Reagent for eight dosing valves arrives through one silicone tube of 1.6 mm bore, and this inlet half of a manifold must spread it evenly, holding under 0.2 mL; 300 are needed a year. It sits in a 16 mm thick lug with a 3.98 mm bore, open above through a 3.2 mm slot and with an M3 set screw 5 mm from the face; beyond that face a wall follows after 29 mm, and the side wall is 9 mm from the axis. The outlet half has a recess 10 mm wide and 1.5 mm deep, reaches 6 mm further with its barbs, and has eight inlets on a 6.4 mm circle whose heads stand 0.3 mm proud within 8.2 mm; the joint must hold 100 kPa of water, detergent or 70% ethanol, with no glue.

Even supply calls for symmetry, so the inlet runs along the axis into a flat round chamber, 8.4 mm wide and 0.8 mm deep. It clears the outlet heads and leaves 0.5 mm under them. I turn the part from PEEK, which bears the liquids and can be welded ultrasonically. The rim is 10.5 mm wide for a 10 mm recess; this overlap of 0.25 mm all round melts into the joint. The rim's first 0.4 mm is turned down to 9.9 mm, which drops into the recess, centres the part and leaves 1.5 − 0.4 = 1.1 mm of depth to weld. The 0.05 mm of play about this lead-in still leaves 0.25 − 0.05 = 0.2 mm of overlap on the poorer side, the least that a shear joint of this size wants. A plain rim of 10.2 mm would rest on the recess's edge by only 0.1 mm all round, half of that, with nothing to centre it, and a shift of 0.1 mm would leave one side unwelded and leaking.

The stem with its hose barb is 20 mm long. With the outlet half on, only 29 − 16 = 13 mm remain behind it, too little to thread it in endwise. Its outer part is therefore 3 mm thick and drops through the slot; then an 8 mm collar of 3.94 mm slides into the bore, where the set screw holds it from the side. The barb starts 0.5 mm beyond the lug.

The bore is 2 mm but narrows to 0.75 mm ahead of the barb, whose neck is only 1.68 mm thick. Bore and chamber hold about 0.12 mL.

CAD program (FreeCAD, mm):

```python
"""Manifold. The inlet opens into a flat chamber, which feeds the outlet half's eight inlets alike."""

import FreeCAD as App
import Part
from FreeCAD import Vector

Z = Vector(0, 0, 1)
MANIFOLD_L = 10
MANIFOLD_D = 10
MANIFOLD_STEM = 16.5
FEED_BORE = 1.6
BARB_NECK = 2
BARB_L = 3.5


def turned(points):
    """A profile of (radius, z) revolved about z."""
    corners = [Vector(r, 0, z) for r, z in points]
    face = Part.Face(Part.makePolygon(corners + corners[:1]))
    return face.revolve(Vector(0, 0, 0), Z, 360)


def barb(bore, z=0, way=1):
    """The profile of a spigot that stands on z, for a hose of this bore: neck, crest and lead-in."""
    return [(share * bore / 2, z + way * along) for share, along in ((1.3, 0), (1.05, 0), (1.05, BARB_NECK), (1.3, BARB_NECK), (0.85, BARB_L))]


seat = (MANIFOLD_D + 0.5) / 2  # the weld's shear joint
lead = (MANIFOLD_D - 0.1) / 2  # its lead-in, which centres the rim in the recess
part = turned([(0, MANIFOLD_L), (lead, MANIFOLD_L), (lead, MANIFOLD_L - 0.4), (seat, MANIFOLD_L - 0.4), (seat, MANIFOLD_L - 2),
               (3, 0), (1.97, 0), (1.97, -8), (1.5, -8.5), (1.5, -MANIFOLD_STEM),
               *barb(FEED_BORE, -MANIFOLD_STEM, -1), (0, -MANIFOLD_STEM - BARB_L)])
for d, depth in ((0.75, MANIFOLD_L + MANIFOLD_STEM + BARB_L), (2, 23.5), (8.4, 0.8)):
    part = part.cut(Part.makeCylinder(d / 2, depth, Vector(0, 0, MANIFOLD_L), Vector(0, 0, -1)))

result = part.removeSplitter()
Part.show(result)
```
